- Job: the front upright of a small walking robot's torso. It ties four servos to the base plate and carries the neck servo. A second upright holds the same four servos from behind.
- Datum: x from the middle, y rearward from the servos' centre plane, z up from the hip axes.
- Lower servos: front sides at y -14.25; M2.5 threads at x ±38 and ±62, z 45 and 57. They stand on the base plate and are screwed to it from below.
- Upper servos: same plane; threads at x ±39 and ±51, z 108 and 132. Each stalls at 2.7 N m about x.
- Base plate: top at z 34; M2.5 threads at x ±5, y -6.
- Neck servo: top face at z 153, 16 mm output at x 0, y 12; screw holes at x -7.5 and 22.5, y 4 and 20.
- A 43 x 82 mm circuit board, centred at z 85.5 behind this part, must go in and out from the front.
- The chest cover's inside is at y -26. Its four 8 mm posts run back past this part to the second upright, at x ±48, z 84 and x ±42, z 153.
- The camera's lead comes from behind onto the neck servo's mount, near x 16, and is tied down there.
- 25 a year.

Everything here mounts on flat faces: one upright plane and two level ones. That suits a single sheet with two bends, laser-cut from 1.5 mm 5052 aluminium and anodised. The lower flange stands on the base plate. The upper one runs back to y 27 as a deck over the neck servo, with a 17 mm hole for its output.

The board decides the middle. A window of 46 x 86 mm lets it pass with 1.5 mm at each side, and leaves a column 17 mm wide either side at the waist.

A stalled upper servo pushes one upright up and the other down. They are 28.5 mm apart, so each takes 2.7 / 0.0285 = 95 N. In a 17 x 1.5 mm column that is 4 MPa. The push lies outside the column's middle, which adds about 20 MPa of bending. There is still metal to spare, and 12 mm holes between each servo's screws lighten the plate.

Two 2 mm holes in the deck take lacing for the camera's lead. They set the deck's length: if it ended at y 24, with 2 mm of metal behind the holes, they would lie at y 21, and the neck servo's top, which reaches back to y 22, would shut them from below. So the deck runs on to y 27, and the holes lie at y 24, where their edges clear the servo by 1 mm.

The model, in FreeCAD:

```python
"""Front frame. Its top flange is the deck for the neck servo."""

import math
import FreeCAD as App
import Part
from FreeCAD import Vector

HIP_X = 34
SHOULDER_X, SHOULDER_Z = 68, 136  # heights in the torso count from the hip axes
NECK_Y, NECK_Z = 12, 182
THIN_SHEET = 1.5
M2_CLEAR = 2.3
M25_CLEAR = 2.8
SERVO_HALF = 14.25
SERVO_FACE = 17
HORN_FACE = 19
SIDE_ROWS = (4, 28)
HOLE_HALF = 6
MINI_FACE = 11.5
MINI_HORN_D = 16
MINI_HORN_FACE = 14.5
MINI_HOLE_HALF = 8
MINI_ROWS = (-7.5, 22.5)
SPACER = 4
WIDE = HORN_FACE + SPACER
YAW_BEARING = (25, 32, 4)
LACING_HOLE = 2
HIP_WEB_Z = 23
YAW_ARM_T = 4
HUB_FLANGE = (27, 1)
HUB_Z = HIP_WEB_Z + YAW_ARM_T
YAW_Z = HUB_Z + HUB_FLANGE[1] + YAW_BEARING[2] + HORN_FACE
PELVIS_TOP = YAW_Z - SERVO_FACE
PELVIS_SCREWS = [(x, y) for x in (-5, 5) for y in (-6, 6)]
SHOULDER_SERVO_X = SHOULDER_X - WIDE
FRONT_FRAME = [(14, 39), (66, 39, 3), (66, 63, 3), (40, 66, 3), (40, 96, 3), (55, 102, 3), (55, 137, 3), (26, 140)]
FRONT_WINDOW = (46, 44, 130)
FOOT_FLANGE = (9, 1)
TORSO_PLATE_HOLE = 12  # lightens the plates beside each servo
NECK_WEB = 21
NECK_SPACER = 5
DECK_HALF, DECK_END, DECK_LACING = 26, 27, [(11.5, 24), (18, 24)]
NECK_DECK = NECK_Z - NECK_WEB - NECK_SPACER - (MINI_HORN_FACE - MINI_FACE)
X, Y, Z = Vector(1, 0, 0), Vector(0, 1, 0), Vector(0, 0, 1)
SKETCH_PLANES = {"x": (App.Rotation(Vector(1, 1, 1), 120), X), "y": (App.Rotation(X, 90), Y), "z": (App.Rotation(), Z)}
FAR = 200


def outline(corners):
    """A polygon of (u, v) or (u, v, corner radius)."""
    spots = [Vector(corner[0], corner[1], 0) for corner in corners]
    ends, arcs = [], []
    for k, corner in enumerate(corners):
        spot = spots[k]
        a = (spot - spots[k - 1]).normalize()
        b = (spots[(k + 1) % len(spots)] - spot).normalize()
        radius = corner[2] if corner[2:] else 0
        turn = a.getAngle(b)
        run = radius * math.tan(turn / 2)
        start, end = spot - a * run, spot + b * run
        ends.append((start, end))
        if run > 1e-6:
            middle = spot + (b - a).normalize() * (radius / math.cos(turn / 2) - radius)
            arcs.append(Part.Arc(start, middle, end).toShape())
        else:
            arcs.append(None)
    edges = []
    for arc, p, q in zip(arcs, ends, ends[1:] + ends[:1]):
        if arc:
            edges.append(arc)
        if (p[1] - q[0]).Length > 1e-6:
            edges.append(Part.LineSegment(p[1], q[0]).toShape())
    return Part.Face(Part.Wire(edges))


def both_sides(corners):
    return corners + [(-u, *rest) for u, *rest in reversed(corners)]


def rectangle(u0, u1, v0, v1, radius=0):
    return outline([(u0, v0, radius), (u1, v0, radius), (u1, v1, radius), (u0, v1, radius)])


def discs(d, spots, axis, start=-FAR, end=FAR):
    """Cylinders along an axis, to cut holes with."""
    turn, way = SKETCH_PLANES[axis]
    return [Part.makeCylinder(d / 2, end - start, turn.multVec(Vector(u, v, 0)) + way * start, way) for u, v in spots]


def l_section(corner, u_end, v_end, t):
    """A folded angle, from its outer corner to the ends of its legs."""
    u, v = corner
    p, q = u + math.copysign(t, u_end - u), v + math.copysign(t, v_end - v)
    return outline([(u_end, v), (u, v, 2 * t), (u, v_end), (p, v_end), (p, q, t), (u_end, q)])


def pad(face, axis, start, end):
    """Extrudes a face along x (drawn in y, z), y (drawn in x, z) or z (drawn in x, y)."""
    turn, way = SKETCH_PLANES[axis]
    face.Placement = App.Placement(way * start, turn)
    return face.extrude(way * (end - start))


def torso_servo_holes():
    """Side holes of the hip yaw and shoulder pitch servos."""
    rows = [(s, row, h) for s in (1, -1) for row in SIDE_ROWS for h in (-HOLE_HALF, HOLE_HALF)]
    return [(s * (HIP_X + row), YAW_Z + h) for s, row, h in rows], [(s * (SHOULDER_SERVO_X + h), SHOULDER_Z - row) for s, row, h in rows]


def torso_plate(corners, s):
    """An upright plate on the servos' sides, with a foot on the pelvis plate."""
    face = s * (SERVO_HALF + THIN_SHEET)
    upright = pad(outline(both_sides(corners)), "y", s * SERVO_HALF, face)
    foot = pad(l_section((face, PELVIS_TOP), s * FOOT_FLANGE[1], corners[0][1], THIN_SHEET), "x", -FOOT_FLANGE[0], FOOT_FLANGE[0])
    holes = discs(M25_CLEAR, sum(torso_servo_holes(), []), "y")
    holes += discs(TORSO_PLATE_HOLE, [(s * (HIP_X + sum(SIDE_ROWS) / 2), YAW_Z) for s in (1, -1)] + [(s * SHOULDER_SERVO_X, SHOULDER_Z - sum(SIDE_ROWS) / 2) for s in (1, -1)], "y")
    holes += discs(M25_CLEAR, PELVIS_SCREWS, "z", 0, PELVIS_TOP + THIN_SHEET)
    return upright.fuse(foot).removeSplitter().cut(holes)


def neck_screws():
    return [(row, NECK_Y + y) for row in MINI_ROWS for y in (-MINI_HOLE_HALF, MINI_HOLE_HALF)]


width, low, high = FRONT_WINDOW
plate = torso_plate(FRONT_FRAME, -1)
deck = pad(l_section((-SERVO_HALF - THIN_SHEET, NECK_DECK + THIN_SHEET), DECK_END, FRONT_FRAME[-1][1], THIN_SHEET), "x", -DECK_HALF, DECK_HALF)
plate = plate.fuse(deck).removeSplitter()
plate = plate.cut(pad(rectangle(-width / 2, width / 2, low, high, 3), "y", -FAR, FAR))
holes = discs(MINI_HORN_D + 1, [(0, NECK_Y)], "z", NECK_DECK, FAR)
holes += discs(M2_CLEAR, neck_screws(), "z", NECK_DECK, FAR)
holes += discs(LACING_HOLE, DECK_LACING, "z", NECK_DECK, FAR)  # for the camera's lead, clear of the neck servo's back
plate = plate.cut(holes)

result = plate.removeSplitter()
Part.show(result)
```
